We need the side plates for the core of a folding corkscrew's handle, two per tool, 100,000 a year. Datum is the lever pin; x runs to the tail, y to the back.

Through each plate pass a 4.05 mm bush at (0, 0), 2.25 mm rivet tails at (22, -2) and (104.5, -4.7), and 2.55 mm pins at (50, 8) and (98, -3). The plates stand 2.5 mm apart.

The worm, 8.6 mm across, folds against the underside along a line from (22, -2) that falls 4.8 degrees toward the tail and ends near x = 85. The shut blade's nail nick, at about (78, 9.5), must stay within reach.

A cork pulls 400 N at (22, -2), shared by both plates. The hand lifts with 93 N at x = 95, and the lever pin takes the rest. The grip outside the plates adds no strength. Expect wine and wet hands.

Two plates share a bending load that peaks at the worm rivet, but the shallower throat behind it is worse off. There, 60 mm ahead of the hand, the plate is about 14.5 mm deep. At 1.2 mm thick, the pair sees 93 × 60 / (2.4 × 14.5² / 6) = 66 MPa, which is easy for 430 stainless.

The underside arches up between the throat and the tail, so that the worm folds into it. The back dips toward x = 80, which brings the blade's nick to the open edge. Hump and tail corners are rounded to 0.8 mm for the hand.

All holes are 0.05 mm over their pins. With no bends and no countersinks, the plate has no left or right hand, so one die blanks and pierces both sides. Tumbling takes off the burrs and passivating guards against wine.

The part in CadQuery (millimetres):

```python
"""Liner."""

import math

import cadquery as cq

LINER_T = 1.2
WORM_AT = (22, -2)
FRONT_AT = (50, 8)
BLADE_AT = (98, -3)
STOP_AT = (104.5, -4.7)  # under the scales, a rivet ties the liners beside the blade's pin and stops the open blade
BUSH_HOLE = 4.1
PIN_HOLE = 2.6
TENON_HOLE = 2.3
NOSE = [(10, 1.5, 10), (4.4, 0.2, 3), (1.8, -4, 3), (-6, -4, 4), (-6, 5.5, 8)]
BACK = [(5.5, 12, 47), (27, 16.5, 90), (53, 14.3, 60), (80, 8.4, 25), (92.3, 8.4, 0), (103, 2.4, 65), (113.8, -8.8, 0)]
BELLY = [(112.9, -10.9, 0), (94.7, -7.9, 26), (77, 1.5, 48), (48.5, -0.2, 33)]
THROAT = [(35, 2.2, 16), (23, -5.7, 4)]
TIP_R = 0.8  # hump and tail


def blunt(corners):
    return [(x, y, r or TIP_R) for x, y, r in corners]


def corner_arc(before, corner, after):
    """Start, middle and end of the arc that rounds a corner."""
    p = cq.Vector(*corner[:2])
    u = (cq.Vector(*before[:2]) - p).normalized()
    v = (cq.Vector(*after[:2]) - p).normalized()
    r = corner[2]
    half = u.getAngle(v) / 2
    setback = r / math.tan(half)
    middle = p + (u + v).normalized() * (r / math.sin(half) - r)
    return [(q.x, q.y) for q in (p + u * setback, middle, p + v * setback)]


def outline(corners):
    arcs = [
        corner_arc(corners[i - 1], corner, corners[(i + 1) % len(corners)])
        for i, corner in enumerate(corners)
    ]
    start, middle, end = arcs[0]
    sketch = cq.Workplane("XY").moveTo(*start).threePointArc(middle, end)
    for start, middle, end in arcs[1:]:
        sketch = sketch.lineTo(*start).threePointArc(middle, end)
    return sketch.close()


LINER = NOSE + blunt(BACK + BELLY) + THROAT

liner = (
    outline(LINER)
    .pushPoints([(0, 0)])
    .circle(BUSH_HOLE / 2)
    .pushPoints([FRONT_AT, BLADE_AT])
    .circle(PIN_HOLE / 2)
    .pushPoints([WORM_AT, STOP_AT])
    .circle(TENON_HOLE / 2)
    .extrude(LINER_T)
)

result = liner
```
